- The front part of the wall round a robot's six-sided sensor head.
- Datum: the head's axis and underside.
- The head's floor is a hexagon, 330.6 mm across flats and 3 mm thick, with one flat to the front. The wall stands round it and is joined to it permanently.
- A separate rear wall meets this one on the two side-rear faces, 25 mm past the corners.
- The lid lies flush with the rim, 131 mm up.
- Each of the three front faces has a person sensor at its middle, 91 mm up. Its lens is 25 mm across, ends 168 mm from the axis, and needs a free view 90° wide and steeply down.
- UV-C light, daily wiping, light knocks.
- 200 a year.

A closed hexagon can't be folded in one piece on a press brake, so the wall is parted, and this piece takes three full faces. It is 1.5 mm 5052, which folds without cracking at a 3 mm radius, welds to the aluminium floor and withstands UV under its coating.

Four folds of 60° make a wall 334 mm across flats outside. That leaves 0.2 mm round the floor's edge for fitting before welding. The 25 mm ends past the last corners put both seams on flat metal, where they are easy to weld and dress.

Each face has a window 74 × 60 mm, centred on its sensor. The lens ends 1 mm outside the wall, so the window's edges don't cut its view. Each window is open over its full height: even a 3 mm bar across it, 7 mm below the lens and with its face 1 mm behind the lens's front, would hide part of the steep view down, where a person close to the robot stands. Above the windows 10 mm of rim remain.

The model, in FreeCAD:

```python
"""Head front."""

import math
import FreeCAD as App
import Part
from FreeCAD import Vector

SHELL_T, SHELL_R, SHELL_STUB = 1.5, 3, 25
HEAD_AF, HEAD_Z, HEAD_TOP = 334, 1569, 1700
WINDOW_Z, WINDOW_SIZE, WINDOWS = 1660, (74, 60), 6
BEZEL_AT = 162


def shell_corners(across_flats, sides, first, last, stub):
    """The line of a prism's wall from corner first to corner last, and a stub further at both ends; corner 0 ends the front face."""
    radius = across_flats / 2 / math.cos(math.pi / sides)

    def corner(k):
        angle = (k + 0.5) * 2 * math.pi / sides
        return Vector(radius * math.sin(angle), -radius * math.cos(angle), 0)

    def toward(a, b):
        return corner(a) + (corner(b) - corner(a)).normalize() * stub

    return [toward(first, first - 1), *[corner(k) for k in range(first, last + 1)], toward(last, last + 1)]


def round_bends(shape, corners, height, radius):
    """Round the upright edges that stand on the corners."""
    middles = [c + Vector(0, 0, height / 2) for c in corners]
    edges = [e for e in shape.Edges if any((e.CenterOfMass - m).Length < 0.01 for m in middles)]
    return shape.makeFillet(radius, edges)


first = -2
last = 1
stub = SHELL_STUB
height = HEAD_TOP - HEAD_Z

# The stub is measured on the middle line of the sheet
miter = SHELL_T / 2 * math.tan(math.pi / WINDOWS)
outer = shell_corners(HEAD_AF, WINDOWS, first, last, stub + miter)
inner = shell_corners(HEAD_AF - 2 * SHELL_T, WINDOWS, first, last, stub - miter)

section = Part.Face(Part.makePolygon(outer + inner[::-1] + outer[:1]))
wall = section.extrude(Vector(0, 0, height))
wall = round_bends(wall, outer[1:-1], height, SHELL_R + SHELL_T)
wall = round_bends(wall, inner[1:-1], height, SHELL_R)

# Windows in the whole faces of the wall
width, tall = WINDOW_SIZE
depth = 10
window = Part.makeBox(width, depth, tall,
                      Vector(-width / 2, -BEZEL_AT - depth, WINDOW_Z - HEAD_Z - tall / 2))
window = window.makeFillet(2, [e for e in window.Edges if abs(e.BoundBox.YLength - depth) < 0.01])
for k in range(first + 1, last + 1):
    wall = wall.cut(window.rotated(Vector(0, 0, 0), Vector(0, 0, 1), 360 * k / WINDOWS))

result = wall
Part.show(result)
```
